In a robot's shoulder, the torque between gear and arm has to be measured, by a part that also transmits it: up to 176 N m in use and about 274 N m in an emergency stop. The gear's flexible cup ends in a boss 40 mm across with a 20 mm bore, held by eight M6 screws on a 30 mm circle and four 3 mm pins on a 33 mm circle. Its face, with a 0.15 mm friction shim, lies 5.85 mm behind the seat in the ring on the arm's side. That seat is the floor of a 93 mm bore, 3 mm deep, and has twelve M3 threads and six 3 mm pins on an 86 mm circle, one of the pins 4° off its even pitch; a bearing beyond the ring takes all tilting. A shaft seal runs on a 40 mm diameter between the two. A cable tube with an 11.78 mm end is bonded in the middle, and potentiometer wires must pass from the back to the front. Strain gauges go on the front. We make 200 a year.

The part must twist measurably without yielding. A wheel with four spokes does this in 5 mm of thickness, and 7075-T6 gives high strain before yield.

The spokes are 10 mm wide and run from 21 to 38 mm radius. At 176 N m each carries 176 / (4 × 0.0295) = 1,490 N, so the shear stress in its middle is 1.5 × 1,490 / 50 = 45 MPa. That is a shear strain of about 0.17 %, a good signal for gauges. At 274 N m the spoke's root bends with 2,320 N × 8.5 mm, about 240 MPa, half of what the alloy stands. Corners of 4.5 mm radius ease the stress there.

The hub is 40 mm across and left bare; how it wears under the seal is to be tested. It is threaded through for the M6 screws, and a 20 mm spigot centres the gear's cup. The rim fits the 93 mm bore closely. The windows between the spokes are milled out and let the wires through.

The model, in build123d:

```python
"""Torque sensor 25. A spoked wheel between the flexspline and the output.

z runs along the axis toward the front: the flexspline's face lies at z = 32, the seat in the arm's ring at z = 38.
SMALL, and the values named WRIST, SKIRT and SHIM, are for a smaller sensor.
"""

from typing import NamedTuple
from build123d import *

class Bolts(NamedTuple):
    """A circle of screws or pins: its radius, their diameter, their angles and their length."""

    radius: float
    d: float
    angles: tuple
    length: float = 0


def around(count, first=0):
    return tuple((first + 360 * k / count) % 360 for k in range(count))


CENTRE_PLAY = 0.003
LEAD_IN = 0.3
CLEAR = {2: 2.4, 2.5: 2.9, 3: 3.4, 4: 4.5, 5: 5.5, 6: 6.6}  # ISO 273 medium
PIN_D = 3
PIN_L = 8


class Drive(NamedTuple):
    gear: int  # strain wave gear size
    spline_r: float
    spline_z: tuple
    spline_bolts: Bolts
    spline_pins: Bolts | None
    cup_r: float
    cup_face: float
    boss: tuple  # the flexspline's boss: radius, bore radius, thickness
    cup_bolts: Bolts
    cup_pins: Bolts | None
    cam_press: float  # the wave generator's interference, on the radius
    motor: int
    stator_r: float
    stator_z: tuple
    stack_z: tuple  # the laminations
    gap_r: float
    hub_r: float
    floor: float  # the motor housing's rear wall, inside and outside
    back: float
    flange_bolts: Bolts
    lead_holes: Bolts  # for the phases, and for the Hall sensors and the winding's thermistor
    brake: tuple  # radius, length
    brake_bolts: Bolts
    bearing: tuple  # bore radius, outer radius, width
    plate_t: float
    tube_r: float
    tube_seal: tuple  # outer radius, width
    bundle_r: float  # the bore of its grommets
    encoder_r: float
    sensor_z: tuple  # the spokes
    window_r: tuple
    spoke_w: float


LARGE = Drive(
    gear=25, spline_r=42.5, spline_z=(-2, 8), spline_bolts=Bolts(37.5, 4, around(12), 18), spline_pins=Bolts(37.5, PIN_D, around(4, 15)), cup_r=30.7, cup_face=32,
    boss=(20, 10, 3), cup_bolts=Bolts(15, 6, around(8, 22.5), 12), cup_pins=Bolts(16.5, PIN_D, around(4, 45)), cam_press=0.02,
    motor=85, stator_r=42.5, stator_z=(-35.4, -9), stack_z=(-29, -15.5), gap_r=30.5, hub_r=26, floor=-36, back=-40,
    flange_bolts=Bolts(48.5, 3, around(5, 45), 8), lead_holes=Bolts(38, 5, (70, 90)), brake=(34.5, 18), brake_bolts=Bolts(31, 3, around(3), 25),
    bearing=(8.5, 13, 5), plate_t=2, tube_r=6, tube_seal=(8, 3), bundle_r=2.5, encoder_r=12, sensor_z=(38, 43), window_r=(21, 38), spoke_w=10,
)
SMALL = Drive(
    gear=17, spline_r=30, spline_z=(-20.7, -15.7), spline_bolts=Bolts(27, 3, around(8, 22.5), 10), spline_pins=None, cup_r=21.2, cup_face=-8.2,
    boss=(13.5, 5.5, 3), cup_bolts=Bolts(9.75, 4, around(8, 22.5), 8), cup_pins=None, cam_press=0.015,
    motor=50, stator_r=25, stator_z=(-39.1, -22.7), stack_z=(-35, -26.5), gap_r=17.5, hub_r=15, floor=-39.5, back=-42,
    flange_bolts=Bolts(37.2, 2.5, around(12, 255), 10), lead_holes=Bolts(21, 4, (90, 72)), brake=(16, 12), brake_bolts=Bolts(13.7, 2, around(3, 30), 12),
    bearing=(6, 9, 4), plate_t=1.5, tube_r=4, tube_seal=(5.5, 2.5), bundle_r=2, encoder_r=7.5, sensor_z=(-6.3, -2.4), window_r=(13.5, 19.5), spoke_w=5,
)
GRIP_T, CUP_PIN_OUT = 0.15, 2.6  # the friction shim under a flexspline's boss; how far the pins enter that boss
TUBE_STEP = 0.1
SHIM_T = 0.3  # peeled to suit each bearing ring, so that it is nipped by 0.02 when the screwed faces meet
INNER_BOLTS, OUTER_BOLTS, RIM_BOLTS = Bolts(36.5, 3, around(12, 15), 10), Bolts(50.9, 3, around(10), 10), Bolts(43, 3, around(12, 15), 10)
INNER_PIN, OUTER_PINS, RIM_PINS = (Bolts(bolts.radius, PIN_D, angles) for bolts, angles in (
    (INNER_BOLTS, (0,)), (OUTER_BOLTS, (14, *around(5, 18)[1:])), (RIM_BOLTS, (4, *around(6)[1:]))))
SENSOR_R = 46.5
HUB_SEAL_R = (20, 23.5)
WRIST_CROSS_R, WRIST_CROSS_Z, WRIST_LAND_R = (25, 33), (-8, 0), (27, 30.5)  # crossed roller bearing 50 x 66 x 8, and its shoulders
WRIST_SHOULDER_Z = WRIST_CROSS_Z[0] - SHIM_T
WRIST_BOLTS = Bolts(22.25, 3, around(8, 22.5), 12)
WRIST_RIM_PINS = Bolts(WRIST_BOLTS.radius, PIN_D, (45, 270))
WRIST_RIM_Z, SKIRT_R, SKIRT_Z = -7.3, 23, -10.3  # under the sensor: its rim, and the skirt that carries the bearing's shoulder
DOWN = (Align.CENTER, Align.CENTER, Align.MAX)


def section(*corners):
    """The half section of a round piece, from corners (r, z) or (r, z, chamfer)."""
    points = []
    for k, (r, z, *chamfer) in enumerate(corners):
        here, beside = Vector(r, z), (corners[k - 1], corners[(k + 1) % len(corners)])
        points += [here + (Vector(*other[:2]) - here).normalized() * chamfer[0] for other in beside] if chamfer else [here]
    with BuildSketch(Plane.XZ) as sketch:
        with BuildLine():
            Polyline(*points, close=True)
        make_face()
    return sketch.sketch


def axial(bolts, z, way=1):
    """Places on a face that looks along +z (way 1) or -z."""
    return [Rot(0, 0, a) * Pos(bolts.radius, 0, z) * Rot(0 if way > 0 else 180, 0, 0) for a in bolts.angles]


def drill(places, d, depth, above=0):
    with Locations(*[place * Pos(0, 0, above) for place in places]):
        Cylinder(d / 2, depth + above, align=DOWN, mode=Mode.SUBTRACT)


def drill_pins(pins, z, depth, way=1):
    if pins:
        drill(axial(pins, z, way), pins.d, depth)


def windows(drive):
    """The four openings that leave the sensor's spokes."""
    with BuildSketch(Plane.XY.offset(drive.sensor_z[0])) as sketch:
        Circle(drive.window_r[1])
        Circle(drive.window_r[0], mode=Mode.SUBTRACT)
        for angle in (0, 90):
            Rectangle(100, drive.spoke_w, rotation=angle, mode=Mode.SUBTRACT)
        fillet(sketch.vertices(), 2.3 if drive is SMALL else 4.5)
    return sketch.sketch


def spigot_end(drive):
    return SKIRT_Z if drive is SMALL else drive.cup_face - 2.5


def hub_face(drive):
    return drive.cup_face + GRIP_T


drive = LARGE

(under, top), hub_r = drive.sensor_z, HUB_SEAL_R[0]
bore, spigot, foot, face = drive.tube_r - TUBE_STEP, drive.boss[1] - CENTRE_PLAY, spigot_end(drive), hub_face(drive)
if drive is SMALL:
    seat, land, (hub_r, rim_r) = WRIST_CROSS_R[0] - CENTRE_PLAY, WRIST_LAND_R[0], drive.window_r
    rim = (
        (hub_r, face), (hub_r, under), (rim_r, under), (rim_r, WRIST_RIM_Z), (SKIRT_R, WRIST_RIM_Z), (SKIRT_R, SKIRT_Z),
        (land, SKIRT_Z), (land, WRIST_SHOULDER_Z), (seat, WRIST_SHOULDER_Z), (seat, top, LEAD_IN))
else:
    rim = (hub_r, face, 0.5), (hub_r, under), (SENSOR_R - CENTRE_PLAY, under, LEAD_IN), (SENSOR_R - CENTRE_PLAY, top, LEAD_IN)
with BuildPart() as sensor:
    revolve(section((bore, foot), (spigot, foot, LEAD_IN), (spigot, face), *rim, (bore, top, LEAD_IN)))
    extrude(windows(drive), top - under, mode=Mode.SUBTRACT)
    drill(axial(drive.cup_bolts, top), drive.cup_bolts.d, top - face)
    drill_pins(drive.cup_pins, face, PIN_L - CUP_PIN_OUT + 0.5, -1)
    if drive is SMALL:
        for holes in (WRIST_BOLTS, WRIST_RIM_PINS):
            drill(axial(holes, top), holes.d, top - foot)
    else:
        drill(axial(RIM_BOLTS, top), CLEAR[RIM_BOLTS.d], top - under)
        drill_pins(RIM_PINS, top, top - under)

result = sensor.part
```
